A pump box hangs under a drone from two fore-and-aft rails. Two of these parts carry it, one near each end.

Datum: the middle of the lid's top face under the part; y across, z up.

- Lid: 120 mm wide, with holes for 2.9 mm tapping screws at y = ±30.
- Rails: 12 mm, at y = ±77.5, z = 148. On each sits a clamp that can be turned to any angle. Its flat tongue has one face in a plane through the rail's axis, with M3 holes 21 and 34 mm from that axis. The clamp's round body has a 10 mm radius.
- A cable gland leaves a strip 16 mm wide.
- Load: 150 N downward on the two parts together in a hard landing. They stand 114 mm apart, and a long lance ahead of the box puts the centre of mass about 60 mm ahead of the front one.
- Wet surroundings. Yearly need: 80.

The part links a flat lid to two tongues that can follow any lean, so one bent strip does it. It is laser cut from 2 mm 5052-H32, which bends without cracking and stands up to water.

The strip is 15 mm wide. It lies flat on the lid to y = ±54.5, bends round a corner at ±58, then rises at 7.5° from upright, straight toward the rail's axis. Its outer face thus meets the tongue squarely. It ends 14 mm short of the axis, clear of the clamp's body. The bends have a 2 mm inner radius.

The load lies ahead of both straps, so the front one bears 150 N × 174 / 114 = 229 N, and the rear one is pushed up with 79 N. Each front leg pulls with 114.5 N. With lid screws at y = ±30 it would do so 28 mm outside the screw. At the 3.4 mm hole, 3,206 N mm / 7.7 mm³ = 416 MPa, more than twice the yield of about 190 MPa, which about 100 N on one strap would reach. The front strap would thus bend in a hard landing. So the strap has its lid screws at ±50, and the lid's designer is asked to move the lid's four holes out from ±30 to match. The lever is then 8 mm, and 916 N mm / 7.7 mm³ = 119 MPa. There the holes end only 2.8 mm from the bends, which would pull them oval, so these two are drilled after bending. The front one still needs a landing test. All six holes are 3.4 mm, which leaves some play to line up the box.

The model, in CadQuery:

```python
"""Hanger strap."""

import math
import cadquery as cq


def sin(degrees):
    return math.sin(math.radians(degrees))


def cos(degrees):
    return math.cos(math.radians(degrees))


def tan(degrees):
    return math.tan(math.radians(degrees))


M3_CLEAR = 3.4
RAIL_Y = 77.5
RAIL_Z = 500
CLAMP_HOLES = (-21, -34)
STRAP_W = 15
SHEET_T = 2
STRAP_HALF = 58
STRAP_START = 14
STRAP_SCREWS = (-50, 50)  # close to the bends, so drilled after bending
BOX_Z = 270
BOX_H = 82
BOX_TOP = BOX_Z + BOX_H
STRAP_LEAN = math.degrees(math.atan((RAIL_Y - STRAP_HALF) / (RAIL_Z - BOX_TOP)))
STRAP_RISE = math.hypot(RAIL_Y - STRAP_HALF, RAIL_Z - BOX_TOP)


def on_strap(side, below_rail, inward=0):
    """A point of the strap's leg, from the middle of its underside."""
    run = STRAP_RISE + below_rail
    return 0, side * (STRAP_HALF + run * sin(STRAP_LEAN) - inward * cos(STRAP_LEAN)), run * cos(STRAP_LEAN) + inward * sin(STRAP_LEAN)


knee = STRAP_HALF - SHEET_T * tan(45 - STRAP_LEAN / 2)
section = [
    on_strap(-1, -STRAP_START)[1:],
    (-STRAP_HALF, 0),
    (STRAP_HALF, 0),
    on_strap(1, -STRAP_START)[1:],
    on_strap(1, -STRAP_START, SHEET_T)[1:],
    (knee, SHEET_T),
    (-knee, SHEET_T),
    on_strap(-1, -STRAP_START, SHEET_T)[1:],
]
strap = (
    cq.Workplane("YZ")
    .polyline(section)
    .close()
    .extrude(STRAP_W / 2, both=True)
)
strap = strap.edges("|X").filter(lambda e: abs(e.Center().z - SHEET_T) < 0.01).fillet(SHEET_T)
strap = strap.edges("|X").filter(lambda e: abs(e.Center().z) < 0.01).fillet(2 * SHEET_T)

strap = strap.cut(
    cq.Workplane("XY")
    .pushPoints([(0, y) for y in STRAP_SCREWS])
    .circle(M3_CLEAR / 2)
    .extrude(SHEET_T)
)
for side in (-1, 1):
    inward = (0, -side * cos(STRAP_LEAN), sin(STRAP_LEAN))
    for below in CLAMP_HOLES:
        leg = cq.Plane(origin=on_strap(side, below), xDir=(1, 0, 0), normal=inward)
        strap = strap.cut(cq.Workplane(leg).circle(M3_CLEAR / 2).extrude(SHEET_T))

result = strap
```
